- Shuts the top of the motor housing beside a robot's base, over the hole through which the motor's plugs are reached.
- Datum: the flat seat on the housing, and the robot's waist axis in plan.
- Seat: 94 mm wide, its outer edge 164 mm from the axis. The hole is 60 mm wide and runs from 121 to 157 mm.
- M3 threads at 120 and 155 mm from the axis, 38 mm to each side.
- The round base, 113 mm in radius at the seat, rises beside it.
- The turning shoulder passes 19 mm above the seat. The lid must come off with the arm in place.
- Foam seal between, squeezed to 1 mm.
- Coolant spray, knocks from tools.
- 1,000 a year.

A shallow shell with a curved inner edge repeats well from a mould, and PC-ABS takes knocks. The faces are 2.5 mm thick and the sides have 2° of draft.

The lid is 11 mm high. On its seal it stands 12 mm above the seat, 7 mm under the shoulder. So once its screws are loose it can be lifted a little and slid outwards under the shoulder. The key needs more room than that. Corners of the shoulder's lower edge reach 131 mm from the axis, and the inner screws stand at 126 mm. Where a corner is over one of them, the waist must first be turned by up to 10°. Its inner edge is an arc of 113.5 mm radius, 0.5 mm clear of the round base.

Plastic creeps under a screw, and foam behind it would let the lid bow. Each of the four bosses is therefore bored to grip a metal sleeve of Ø4.5, which reaches through the foam and carries the clamping load to the housing.

PC-ABS can crack in coolant where it stays stretched, and the sleeves stretch their Ø4.42 bores by up to 0.08 mm, or 1.8%. That is still open: the first lids must stand a soak in the coolants used, with their sleeves in, before the series starts.

The screw heads sit in wells on a floor 6 mm up. A 3 mm head then ends 2 mm below the top, out of harm's way.

CAD program (build123d, mm):

```python
"""Tower lid. Its rim lies on z = 0, 1 mm above the seat; Z is the waist axis, and -Y points outwards."""

import math
from functools import cache
from build123d import *

COVER_WALL, COVER_DRAFT = 2.5, 2  # mouldings
COVER_SLEEVE, SLEEVE_GRIP = {3: 4.5, 4: 6}, 0.08  # the knurled limiter that carries a screw's load through a moulded cover to the casting
CAP_HEAD = {3: (5.5, 2.5), 4: (7, 3), 5: (8.5, 4), 6: (10, 5), 8: (13, 6)}  # ISO 4762: head, key


def both(*spots):
    """The spots with their mirror images in the upright centre line."""
    return [(side * u, v) for u, v in spots for side in ((1, -1) if u else (1,))]


BARREL_R = 112
TOWER_HALF = 51
TOWER_OUT = -168
LID_HIGH = 11
LID_SCREWS = both((38, -155), (38, -120))


def wrapped(wheels, inset=0):
    """The outline that runs counter-clockwise round circles (u, v, radius), like a belt."""
    wheels = [(Vector(u, v), radius - inset) for u, v, radius in wheels]
    spans = []
    for (a, ra), (b, rb) in zip(wheels, wheels[1:] + wheels[:1]):
        heading = (b - a).normalized().rotate(Axis.Z, math.degrees(math.asin((ra - rb) / (b - a).length)))
        outward = heading.rotate(Axis.Z, -90)
        spans.append((a + outward * ra, b + outward * rb, heading))
    with BuildSketch(mode=Mode.PRIVATE) as sketch:
        with BuildLine():
            for (start, end, heading), following in zip(spans, spans[1:] + spans[:1]):
                Line(start, end)
                TangentArc(end, following[0], tangent=heading)
        make_face()
    return sketch.sketch


def level(axis, at):
    """The sketch plane across an axis. Its coordinates are (y, z) across X, (x, z) across Y and (x, y) across Z."""
    return {"X": Plane.YZ.offset(at), "Y": Plane.XZ.offset(-at), "Z": Plane.XY.offset(at)}[axis]


def extruded(outline, axis, start, end, draft=0, edge=0):
    """A sketch extruded along an axis, with draft toward the end and a radius round the end face."""
    with BuildPart(mode=Mode.PRIVATE) as block:
        extrude(outline, abs(end - start), taper=draft)
        if edge:
            fillet(block.edges().group_by(Axis.Z)[-1], edge)
        if (end < start) != (axis == "Y"):
            mirror(about=Plane.XY, mode=Mode.REPLACE)
    return block.part.moved(level(axis, start).location)


def revolved(profile, places=(Location(),)):
    """A profile of (radius, z) revolved about Z, once at each place."""
    with BuildPart(mode=Mode.PRIVATE) as body:
        with BuildSketch(Plane.XZ):
            Polygon(*dict.fromkeys(profile), align=None)
        revolve(axis=Axis.Z)
    return [body.part.moved(place) for place in places]


def pad(outline, axis, start, end, draft=0, edge=0, mode=Mode.ADD):
    add(extruded(outline, axis, start, end, draft, edge), mode=mode)


def turned(profile, places=(Location(),), mode=Mode.ADD):
    add(revolved(profile, places), mode=mode)


WAYS = {"+X": (1, 0, 0), "-X": (-1, 0, 0), "+Y": (0, 1, 0), "-Y": (0, -1, 0), "+Z": (0, 0, 1), "-Z": (0, 0, -1)}


def seat(way, at, spot=(0, 0), turn=0):
    """A place on a face that looks along way: its Z points that way, its X along the sketch plane's first axis."""
    plane = level(way[1], at)
    return Plane(plane.from_local_coords(spot), plane.x_dir, WAYS[way]).location * Rot(0, 0, turn)


def seats(way, at, spots):
    return [seat(way, at, spot) for spot in spots]


LID_WELL = 6


def sink_wells(spots, m, floor):
    r = CAP_HEAD[m][0] / 2 + 0.5
    turned([(0, floor), (r, floor), (r + 0.3, floor + 10), (0, floor + 10)], seats("+Z", 0, spots), Mode.SUBTRACT)


def leave_bosses(spots, m, floor):
    """Takes the screw bosses out of a cover's hollow, and runs the seats of their sleeves up into the wells."""
    well, r = CAP_HEAD[m][0] / 2 + 2.2, (COVER_SLEEVE[m] - SLEEVE_GRIP) / 2
    turned([(0, -1), (well - 0.2, -1), (well + 0.3, floor + 10), (0, floor + 10)], seats("+Z", 0, spots), Mode.SUBTRACT)
    turned([(0, 0), (r + 0.15, 0), (r, floor - COVER_WALL), (r, floor), (0, floor)], seats("+Z", 0, spots))


def lid_outline(inset=0):
    x, y = TOWER_HALF - 14, TOWER_OUT + 14
    return wrapped([(-x, y, 10), (x, y, 10), (x + 3, -114.5, 7), (0, 0, -BARREL_R - 1.5), (-x - 3, -114.5, 7)], inset)


@cache
def tower_lid_skin():
    with BuildPart() as skin:
        pad(lid_outline(), "Z", 0, LID_HIGH, COVER_DRAFT, 5)
        sink_wells(LID_SCREWS, 3, LID_WELL)
    return skin.part


with BuildPart() as room:
    pad(lid_outline(COVER_WALL), "Z", 0, LID_HIGH - COVER_WALL, COVER_DRAFT, 2.5)
    leave_bosses(LID_SCREWS, 3, LID_WELL)
with BuildPart() as lid:
    add(tower_lid_skin())
    add(room.part, mode=Mode.SUBTRACT)

result = lid.part
```
